- Job: the light window across a quadcopter's nose. It spreads the light of separate LEDs into one band.
- Datum: craft's middle plane, y to the tail, z from the ground.
- Window in the upper shell's nose: 42.8 wide, front face y -66, wall 1.2 thick. It is open at the bottom, z 28.3, where the lower shell closes it.
- The window's arched top is at z 38.2 in the middle. In the front 0.75 of the wall it is rebated up to z 39.6.
- LED board: 32 x 8, front face at y -61.1.
- Two upright ribs in the upper shell, 1.2 thick, 14.5 to either side of the middle plane, reach down behind the window to z 28.5. Their front edges are at y -64.5.
- The shell lies on its back during assembly, before the lower shell goes on.
- A fingertip may push the strip from the front; it must neither fall in nor out.
- Needed: 50,000 a year.

The window is open at the bottom, so the strip can slide in from there and be trapped when the lower shell closes. It needs no glue or screws.

Milky polycarbonate scatters the light of separate LEDs and stands knocks at the nose. The strip is injection moulded, 1.65 mm thick, and fits the window with 0.1 mm of gap. It stands up to 0.4 mm proud of the nose.

Two features and the shell's ribs hold it fore and aft. Its top edge is a thinner lip, 1.4 mm high, that lies in the rebate and stops the top from being pushed in. A push lower down would swing the strip's foot inward about the lip, but the two ribs, 0.2 mm behind the strip, stop it. Behind the wall, a flange at each end reaches 0.4 mm past the window's side and stops it from falling out. The flanges stay at the ends, beyond the 32 mm LED board, so they don't shade it. All of it draws front to back, with the parting behind the lip and, at the ends, stepped back to the front faces of the flanges.

The part in build123d (millimetres):

```python
"""Nose strip."""

from build123d import *

SEAM = 28.3
NOSE = -66
STRIP_HALF, STRIP_TOP, STRIP_EAVES, STRIP_T = 21.4, 39.6, 38.4, 1.3
STRIP_LIP, LIP_BACK, STRIP_FLANGE = 1.4, NOSE + 0.75, 21.8  # the strip's top edge lies in a rebate of the brow


def slab(x0, x1, y0, y1, z0, z1):
    return Solid.make_box(abs(x1 - x0), abs(y1 - y0), abs(z1 - z0), Plane((min(x0, x1), min(y0, y1), min(z0, z1))))


def both(*shapes):
    """The shapes and their mirror images on the other side of the craft."""
    return [*shapes, *(s.mirror(Plane.YZ) for s in shapes)]


def strip_window(margin, y0, y1, drop=0.0):
    """The opening in the nose, less a margin, drawn out along y; drop lowers its top."""
    x, low = STRIP_HALF - margin, SEAM - 1 if margin == 0 else SEAM
    eaves, top = STRIP_EAVES - margin - drop, STRIP_TOP - margin - drop
    sides = Wire.make_polygon([(x - 1.6, y0, eaves), (x - 0.2, y0, eaves - 1.1), (x, y0, low), (-x, y0, low), (0.2 - x, y0, eaves - 1.1), (1.6 - x, y0, eaves)], close=False)
    return Solid.extrude(Face(Wire([*sides.edges(), Edge.make_three_point_arc((1.6 - x, y0, eaves), (0, y0, top), (x - 1.6, y0, eaves))])), (0, y1 - y0, 0))


back = NOSE + STRIP_T
with BuildPart() as strip:
    add([strip_window(0.1, NOSE - 0.35, back, STRIP_LIP), strip_window(0.1, NOSE - 0.35, LIP_BACK - 0.03)])
    add(both(slab(STRIP_FLANGE - 2, STRIP_FLANGE, back, back + 1.05, SEAM, STRIP_EAVES - STRIP_LIP - 1.3)))  # flanges behind the window

result = strip.part
```
